A robot moves a patient's leg by a brace on the shin. This piece spreads the load along the shin and holds the fabric cuff that goes round the calf. 40 a year.

Origin at the middle of the brace block, x toward the foot, mm:
- Block: face 80 x 70, threads M5 at (±30, ±10).
- Cuff: 220 wide, from x -85 to 135. It passes through this piece on both sides, centred about 43 from the middle, and is 5.5 thick with its tape. Its ends are laid back round this piece's long edges and close on the cuff itself.
- A 10 mm foam pad, 78 wide, is glued on the leg's side, so nothing may stand proud there.
- Load: 130 N hanging in the cuff, spread over its width.
- At most 0.35 kg, because the arm's wrist carries it.
- Sweat and disinfectant; no sharp edges near skin.

The cuff sets the outline: a flat plate 240 x 114 mm with rounded corners and two slots 7 mm wide and 226 mm long. Fabric and tape pass freely and the slots' ends do not pinch them.

Laser-cut 6 mm aluminium 6061 takes the countersunk M5 heads flush with its face. As a plain plate it would weigh about 0.39 kg, over the limit. Three pockets, 66 mm wide and 4 mm deep, are milled from the leg's side and bring it to about 0.30 kg. They leave a 2 mm skin, and the foam pad hides them.

The long strips beside the slots stay 6 mm thick and do the bending work. The cuff hangs on the two outer ones, 10 mm wide, which join the rest only beyond the slots' ends, 233 mm apart. Each takes 65 N over 220 mm, which gives at most 2,000 / 60 = 33 MPa. Half of the cuff's 130 N thus reaches the middle part at x 141.5. At x 46, where the pockets begin, that makes 65 x 95.5 = 6,210 N mm. Counting only the two 7 mm strips between pockets and slots, it gives 6,210 / 84 = 74 MPa. 6061-T6 yields at 240 MPa or more, so the plate holds over three times the load. Between the screws the plate keeps its full thickness. It is tumbled to break the edges, then anodised.

CAD program (CadQuery, mm):

```python
"""Shin plate. x and y as in the brief; z is counted from the arm's tool flange, so the face on the brace block lies at 114 and the leg's side at 120."""

import cadquery as cq

CLEAR = {3: 3.4, 4: 4.5, 5: 5.5, 6: 6.6, 8: 9, 10: 11, 12: 13.5}
SUNK_HEAD = 2.24  # ISO 10642, times the thread

BLOCK_FOOT = 114
BLOCK_SCREWS = [(x, y) for x in (-30, 30) for y in (-10, 10)]
SHIN_FROM = -95
SHIN_TO = 145
SHIN_W = 114
SHIN_T = 6
SHIN_POCKETS, SHIN_POCKET_W, SHIN_SKIN = [(-88, -46), (46, 88), (94, 138)], 66, 2  # under the pad
CUFF_FROM = -85
CUFF_TO = 135
CUFF_SLOT = (40, 47)


def shin_pocket(start, stop):
    return (
        cq.Workplane("XY", origin=((start + stop) / 2, 0, BLOCK_FOOT + SHIN_SKIN))
        .box(stop - start, SHIN_POCKET_W, SHIN_T - SHIN_SKIN, centered=(True, True, False))
        .edges("|Z")
        .fillet(8.5)
    )


def make_shin_plate():
    slot_w = CUFF_SLOT[1] - CUFF_SLOT[0]
    plate = (
        cq.Workplane("XY", origin=((SHIN_FROM + SHIN_TO) / 2, 0, BLOCK_FOOT))
        .box(SHIN_TO - SHIN_FROM, SHIN_W, SHIN_T, centered=(True, True, False))
        .edges("|Z")
        .fillet(8)
        .faces(">Z")
        .workplane(origin=(0, 0, 0))
        .pushPoints([((CUFF_FROM + CUFF_TO) / 2, side * sum(CUFF_SLOT) / 2) for side in (1, -1)])
        .slot2D(CUFF_TO - CUFF_FROM - 1 + slot_w, slot_w)
        .cutThruAll()
    )
    for span in SHIN_POCKETS:
        plate = plate.cut(shin_pocket(*span))
    return (
        plate.faces(">Z")
        .workplane(origin=(0, 0, 0))
        .pushPoints(BLOCK_SCREWS)
        .cskHole(CLEAR[5], SUNK_HEAD * 5, 90)
    )


result = make_shin_plate()
```
